A copper cooling coil of about 1 kg stands in a chiller's water tank, and this part is one of three supports around it that carry its weight and keep its turns apart while the machine is carried about. Taking the tank's axis and inside floor as datum, eleven turns of 9.525 mm tube cross here at 80 mm radius, the lowest centred 23.5 mm up and the rest at 15 mm steps; the wall is at 109 mm radius at the floor, with a 1 mm corner fillet, and at 111 mm 190 mm up, while the lid's underside is 270.8 mm up and its skirt, 108.4 mm in inside radius, hangs 8 mm lower. It lives in distilled water at 15 to 30 °C, must go on after the coil is wound, and is needed 3,000 times a year.

The support has to go on from outside a finished coil, so it is a flat comb with notches open toward the tank's axis. Every feature lies in one outline, so a steel-rule die cuts it from 2 mm PP sheet, which water does not harm.

Each notch is a 9.7 mm round seat behind an 8.9 mm throat. The 9.525 mm tube snaps through and is held, and 5.3 mm of sheet remains between seats. The outer edge follows the tank wall at 0.5 mm, so once the coil is in the tank the comb cannot back off the tubes.

The comb stands on the floor and ends 0.5 mm below the lid, so the coil cannot sink, and can lift by little more than that gap. A 2 mm chamfer at the foot clears the tank's corner fillet. Above the coil the outer edge slopes in to 94 mm radius, because a straight edge would hit the lid's skirt. The load is small: 10 N shared by three combs.

CAD program (build123d, mm):

```python
"""Coil comb A. Snapped on every turn, it stands on the tank's floor, under the lid and just clear of the wall; x is the radius, y the height over the ground under the chiller, with the tank's inside floor at 29.21."""

from math import radians, tan
from build123d import *

T = 1.21  # sheet steel of the chiller's base, on which the tank stands
FOOT_H = 12
DECK = FOOT_H + T
TANK_R = 109
TANK_WALL = 3
TANK_DRAFT = 0.6
TANK_SKIRT = 13
RIM_Z = 300
TANK_H = RIM_Z - DECK
MOUTH_R = TANK_R + (TANK_H - TANK_SKIRT - TANK_WALL) * tan(radians(TANK_DRAFT))
LARGE = 9.525
COIL_R = 80
COIL_PITCH = 15
COIL_TURNS = 10.5
COIL_TOP = 204
COMB_ANGLES, COMB_T, COMB_IN, COMB_THROAT, COMB_PLAY = (30, 150, 270), 2, 74, 8.9, 0.5  # clockwise, as the coil runs
CUT = Mode.SUBTRACT


def tank_radius(z):
    """Inside, at the height z over the deck."""
    return MOUTH_R - (TANK_H - z) * tan(radians(TANK_DRAFT))


k = 0

floor, knee, top = DECK + TANK_SKIRT + TANK_WALL, COIL_TOP + COIL_PITCH, RIM_Z - COMB_PLAY
low, high = [tank_radius(z - DECK) - COMB_PLAY for z in (floor, knee)]
with BuildPart() as comb:
    with BuildSketch():
        Polygon((COMB_IN, floor), (low - 2, floor), (low, floor + 2), (high, knee), (COMB_IN + 20, top), (COMB_IN, top), align=None)
        with Locations(*[(COIL_R, COIL_TOP - COIL_PITCH * a / 360) for a in range(COMB_ANGLES[k], round(360 * COIL_TURNS), 360)]):
            Circle(LARGE / 2 + 0.1, mode=CUT)
            Rectangle(LARGE, COMB_THROAT, align=(Align.MAX, Align.CENTER), mode=CUT)
    extrude(amount=COMB_T / 2, both=True)

result = comb.part
```
